This pin is the hinge of a folding drone arm. It also sets the friction that keeps an unlocked arm from dropping. We build 300 a year, for outdoor use in cleaning spray.

Measure along the pin from the middle of the arm's tongue. The tongue is 10 mm wide with a 5.03 mm bore. On each side lie a 0.61 mm washer and a disc spring, 1.44 mm high when squeezed to 2.3 kN. One cheek, from +7.45 mm, has a plain 8 mm hole. The other, from -7.05 mm, is tapped M5. A lock sleeve slides over the joint, so nothing may stand outside a 36 mm circle whose centre lies 10 mm above the pin's axis.

The fitter adjusts the friction with a 3 mm hexagon key from the plain side. Medium thread locker then holds the setting, as little more than a quarter turn back would free both springs. In flight the lock sleeve holds the joint. If it works loose at full thrust, the pin takes 1.74 kN across its middle.

One piece has to be bearing, screw and adjuster. I turn it from 420 stainless bar, hardened and tempered, because soft 304 would yield in the loose-sleeve case, and passivate it.

- The head, 7.96 mm across and 4 mm high, is the journal in the 8 mm hole. Its underside presses on the near spring.
- The 5 mm shank is 20 mm long, with M5 on its last 6.5 mm. The tip ends at -12.95 mm and the head at +11.05 mm, both inside the 36 mm circle.
- A hexagon socket 2.4 mm deep takes the key; a 3 mm pilot hole below it gives the broach's chips room.

The springs pull with 2,300 N / 19.6 mm² = 117 MPa. With a loose sleeve, bending adds about 871 N × 4.75 mm / 12.3 mm³ = 336 MPa. That total of 453 MPa is more than soft 420 stands, which yields at about 345 MPa. So the bar must be ordered with a yield strength of at least 600 MPa, its hardness must be checked and this case tested.

The part in CadQuery (millimetres):

```python
"""Hinge pin."""

import math
import cadquery as cq

LEAD_IN = 0.4
PIN_D = 5
PIN_L = 20
PIN_HEAD = (8, 4)
PIN_SOCKET = 3.04
PIN_KEY = (3, 2.4, 3)


def tan(degrees):
    return math.tan(math.radians(degrees))


def turned(points):
    """The turned piece from its (diameter, z) corners."""
    return cq.Workplane("XZ").polyline([(d / 2, z) for d, z in points]).close().revolve(360, (0, 0, 0), (0, 1, 0))


PIN_OUTSIDE = [(PIN_D - 1.1, -PIN_L), (PIN_D, 0.55 - PIN_L), (PIN_D, 0), (PIN_HEAD[0] - 0.04, 0), (PIN_HEAD[0] - 0.04, PIN_HEAD[1] - LEAD_IN), (PIN_HEAD[0] - 0.04 - 2 * LEAD_IN, PIN_HEAD[1])]


def make_hinge_pin():
    """Its head is its journal in one cheek, and it screws into the other, squeezing the tongue between two disc springs.

    z = 0 is the head's underside, which lies at +7.05 from the middle of the tongue; z points to the socket.
    """
    key, depth, pilot = PIN_KEY
    pin = turned([(0, -PIN_L), *PIN_OUTSIDE, (key, PIN_HEAD[1]), (key, PIN_HEAD[1] - pilot), (0, PIN_HEAD[1] - pilot - key / 2 * tan(20))])
    socket = (
        cq.Workplane("XY")
        .workplane(offset=PIN_HEAD[1])
        .polygon(6, PIN_SOCKET / math.cos(math.radians(30)))
        .extrude(-depth)
    )
    return pin.cut(socket)


result = make_hinge_pin()
```
